On the back of an electric furnace's earthed tray, each heater rod ends in a screw terminal at 220 V. An insulating cap must separate that terminal from the sheet and carry its clamping force.

- The sheet is flat, with a 10.5 mm hole.
- An insulating spigot, 10 mm across, stands 5 mm out of the hole round the rod. The cap must cover it and still seat on the sheet.
- The rod is threaded M5 and ends 25 mm above the sheet.
- On top of the cap come a washer 10 mm across, two nuts, a cable lug and a spring washer, 12.6 mm high in all. The last nut needs its full thread.
- A metal cover's underside is 35 mm above the sheet.
- Temperature at the terminal: about 200 °C.
- Quantity: 480 a year.

The cap is squeezed between a nut and the sheet at 200 °C, with mains voltage across it. Steatite insulates at that heat and is strong in compression, so it is pressed to shape and fired.

Height is a balance. The rod gives 25 mm and the terminal's stack needs 12.6 mm, so the cap could be at most 12.4 mm high. I make it 10 mm, which leaves 2.4 mm of thread showing. From the washer's edge over the 16 mm cap and down to the sheet, the surface path is then about 3 + 10 = 13 mm. The shortest path runs inside the cap: from the rod over the spigot's end and down its side to the edge of the sheet's hole, about 2 + 5 = 7 mm. That is still enough, as 220 V needs about 4 mm on a dirty surface.

The socket underneath is 10.5 mm wide and 6 mm deep. It clears the spigot by 0.25 mm all round and 1 mm at its end, so the force goes into the sheet through the cap's rim and not into the spigot. Above the socket 4 mm of ceramic remains under the washer. The 10 mm washer lies wholly over the socket, so the force bends this roof, and ceramic is weaker in bending. Both nuts are therefore tightened to 1 N m at most, as the upper one too presses on the cap, through the lug and the lower nut. This gives about 1000 / (0.2 × 5) = 1000 N. From the nut's face, at a mean radius of 3.3 mm, to the rim's middle at 6.6 mm, that bends the roof with 1000 × 3.3 / π = 1050 N mm. On a section of 10.5 × 4² / 6 = 28 mm³ this makes about 38 MPa, a third of the 120 MPa or so that steatite bears in bending. The rod passes through a 5.5 mm bore, and the top edge has a 0.5 mm chamfer against chipping.

CAD program (build123d, mm):

```python
"""Terminal cap."""

from build123d import *

STANDING = (Align.CENTER, Align.CENTER, Align.MIN)
CLEAR = {3: 3.4, 4: 4.5, 5: 5.5, 6: 6.6, 8: 9}
BUSH_HEAD = 16
BUSH_HEAD_H = 10
BUSH_L = 6
BUSH_HOLE = 10.5


def drill(spots, d, depth, plane=Plane.XY):
    """Round holes at spots of a plane, reaching depth to both sides of it."""
    with Locations(*[plane.location * Pos(*spot) for spot in spots]):
        Cylinder(d / 2, 2 * depth, mode=Mode.SUBTRACT)


with BuildPart() as cap:
    Cylinder(BUSH_HEAD / 2, BUSH_HEAD_H, align=STANDING)
    chamfer(cap.edges().group_by(Axis.Z)[-1], 0.5)
    drill([(0, 0)], BUSH_HOLE, BUSH_L)
    drill([(0, 0)], CLEAR[5], BUSH_HEAD_H)

result = cap.part
```
